Five of these tie the two long sides of a cart's frame together and hold up its sheet deck.

- The side members are steel tube, 44.45 mm high, with inner faces 403.4 mm apart. Top and underside must be flush with them.
- Two of the five lie under a cabinet. M6 bolts pass down through them 170 mm either side of the middle, inside steel sleeves of 9.5 mm outside diameter and 44.45 mm length.
- Worst load: two axle brackets, each pushing up with 700 N, 127 mm either side of the middle. Elsewhere, 1 kN of crates spread along the length.
- All five should be the same piece.
- It stays in the frame for good, and spray reaches it.

Yearly need: 1,500.

With a fixed gap and height, stock tube sawn square is the natural answer: S235 box tube, 25.4 x 44.45 x 2, cut to 403.4 mm, welded in and powder coated with the frame. The two bracket loads bend it by 700 x 75 mm = 52 N m. That is about 18 MPa, so strength doesn't set the wall; 2 mm welds easily and gives a stiff seat for the deck.

Two 10 mm holes are drilled right through, 170 mm from the middle. Under the cabinet they take the sleeves with 0.5 mm of play, so the bolts clamp on the sleeves and can't crush the tube. In the other three members the same holes vent the tube, whose ends are closed by the side members, during welding and coating. One drill jig and one piece therefore serve all five places.

CAD program (CadQuery, mm):

```python
"""Cross member."""

import cadquery as cq

SHEET = 1.9
DECK_W = 460
TUBE_W, TUBE_H, TUBE_T, TUBE_R = 25.4, 44.45, 2, 3
SIDE_PLAY = 1
FRAME_W = DECK_W - 2 * (SHEET + SIDE_PLAY)
CROSS_L = FRAME_W - 2 * TUBE_W
SLEEVE_HOLE = 10
BOLT_Y = 170


def box_tube(w, h, wall, r, length):
    outer = cq.Workplane("YZ").rect(w, h).extrude(length / 2, both=True).edges("|X").fillet(r)
    inner = (
        cq.Workplane("YZ")
        .rect(w - 2 * wall, h - 2 * wall)
        .extrude(length / 2, both=True)
        .edges("|X")
        .fillet(r - wall)
    )
    return outer.cut(inner)


member = box_tube(TUBE_W, TUBE_H, TUBE_T, TUBE_R, CROSS_L)
sleeve_holes = (  # for sleeves under the cabinet, vents elsewhere
    cq.Workplane("XY")
    .pushPoints([(-BOLT_Y, 0), (BOLT_Y, 0)])
    .circle(SLEEVE_HOLE / 2)
    .extrude(TUBE_H, both=True)
)

result = member.cut(sleeve_holes)
```
